An adjusting screw is needed to throttle the air that leaves a cylinder at the end of its stroke. A fitter sets it with a 1/8 inch hex key, and it must hold that setting and never come out under 50 bar.

It sits in a stepped hole in an aluminium cap. Depths from the cap's face:
- 9 mm bore to 5.5
- 8 mm bore to 11.8, with a ramp over its first 0.9
- 1/4-28 UNF thread to 19.2
- 5.45 mm bore to 22.5, where a 2.4 mm orifice begins

Air arrives in the 5.45 mm bore and leaves through the orifice. A 0.8 mm circlip sits between 0.9 and 1.7. An O-ring of 6 x 1.2 is available. The normal setting is half a turn open, with two more turns before the circlip. We use 1,600 a year.

Fine control comes from a slender cone. It narrows from 3 to 1.6 mm at 10 degrees a side and shuts on the edge of the 2.4 mm orifice. Half a turn opens about 0.6 mm², and all two and a half turns about 2.5 mm².

The O-ring sits in a 6.1 mm groove in the 7.9 mm head. It seals the 8 mm bore, and its friction holds the setting. The groove lies 4.9 mm below the top, so the ring stays past the ramp even when the needle is fully out.

At the top a collar of 8.8 mm meets the circlip, so the needle cannot be screwed or blown out. At 50 bar the push is 5 x 50 = 250 N, little for the thread.

Free-cutting C360 brass is turned in one setting to 20.8 mm long; the hexagon socket is broached from the other end.

The part in CadQuery (millimetres):

```python
"""Cushion needle. The top lies on z = 0, and the cone points to -z."""

import math
import cadquery as cq

INCH = 25.4

NEEDLE_THREAD_D, NEEDLE_THREAD_PITCH = 6.35, INCH / 28  # 1/4-28 UNF
DRILL_POINT = 140
SINK = 0.3  # chamfers on the collar's top and the head's lower end

NEEDLE_CLIP_T = 0.8
NEEDLE_CLIP_DEPTH = 0.9
NEEDLE_SEAT_DEPTH = 22.5
ORIFICE_D = 2.4
SOCKET_CHIP_ROOM = 1.5
NEEDLE_COLLAR_D, NEEDLE_COLLAR_L = 8.8, 1.2  # meets the circlip when fully open
NEEDLE_HEAD_D, NEEDLE_HEAD_L = 7.9, 7.4
NEEDLE_GROOVE_Z, NEEDLE_GROOVE_W, NEEDLE_GROOVE_D = 4.9, 1.6, 6.1  # its O-ring stays in the bore over the whole travel
NEEDLE_NECK_D, NEEDLE_NECK_W, NEEDLE_THREAD_END = 5, 1.8, 14.6
NEEDLE_STEM_D, NEEDLE_TIP_D, NEEDLE_CONE = 3, 1.6, 10
NEEDLE_SOCKET_AF, NEEDLE_SOCKET_DEPTH = 3.18, 2.5  # for a 1/8 inch key
NEEDLE_OPEN_TURNS, NEEDLE_OUT_TURNS = 0.5, 2  # from its seat, and on to the circlip
NEEDLE_SUNK = NEEDLE_CLIP_DEPTH + NEEDLE_CLIP_T + NEEDLE_OUT_TURNS * NEEDLE_THREAD_PITCH
NEEDLE_SEAT_Z = NEEDLE_SEAT_DEPTH - NEEDLE_SUNK - NEEDLE_OPEN_TURNS * NEEDLE_THREAD_PITCH
NEEDLE_CONE_Z = NEEDLE_SEAT_Z - (NEEDLE_STEM_D - ORIFICE_D) / 2 / math.tan(math.radians(NEEDLE_CONE))
NEEDLE_L = NEEDLE_SEAT_Z + (ORIFICE_D - NEEDLE_TIP_D) / 2 / math.tan(math.radians(NEEDLE_CONE))


def point_length(d):
    return d / 2 / math.tan(math.radians(DRILL_POINT / 2))


def half_section(points):
    """The closed (radius, z) outline of a turned piece."""
    return cq.Workplane("XZ").polyline(points).close()


def drilled_hole(d, depth):
    """A blind hole with the drill's point, down from z = 0."""
    points = [(0, 0), (d / 2, 0), (d / 2, -depth), (0, -depth - point_length(d))]
    return half_section(points).revolve(360, (0, 0, 0), (0, 1, 0))


def hexagon(across_flats):
    return cq.Workplane("XY").polygon(6, across_flats / math.cos(math.radians(30)))


head_r, neck_r, thread_r, stem_r = NEEDLE_HEAD_D / 2, NEEDLE_NECK_D / 2, NEEDLE_THREAD_D / 2, NEEDLE_STEM_D / 2
collar_r, groove_r = NEEDLE_COLLAR_D / 2, NEEDLE_GROOVE_D / 2
groove_end, neck_end = NEEDLE_GROOVE_Z + NEEDLE_GROOVE_W, NEEDLE_HEAD_L + NEEDLE_NECK_W
outline = [(0, 0), (collar_r - SINK, 0), (collar_r, SINK), (collar_r, NEEDLE_COLLAR_L), (head_r, NEEDLE_COLLAR_L),
           (head_r, NEEDLE_GROOVE_Z), (groove_r, NEEDLE_GROOVE_Z), (groove_r, groove_end), (head_r, groove_end),
           (head_r, NEEDLE_HEAD_L - SINK), (head_r - SINK, NEEDLE_HEAD_L), (neck_r, NEEDLE_HEAD_L), (neck_r, neck_end), (thread_r, neck_end),
           (thread_r, NEEDLE_THREAD_END - thread_r + neck_r), (neck_r, NEEDLE_THREAD_END), (stem_r, NEEDLE_THREAD_END), (stem_r, NEEDLE_CONE_Z), (NEEDLE_TIP_D / 2, NEEDLE_L), (0, NEEDLE_L)]
needle = (
    half_section([(r, -z) for r, z in outline])
    .revolve(360, (0, 0, 0), (0, 1, 0))
    .cut(hexagon(NEEDLE_SOCKET_AF).extrude(-NEEDLE_SOCKET_DEPTH))
    .cut(drilled_hole(NEEDLE_SOCKET_AF, NEEDLE_SOCKET_DEPTH + SOCKET_CHIP_ROOM))
)

result = needle
```
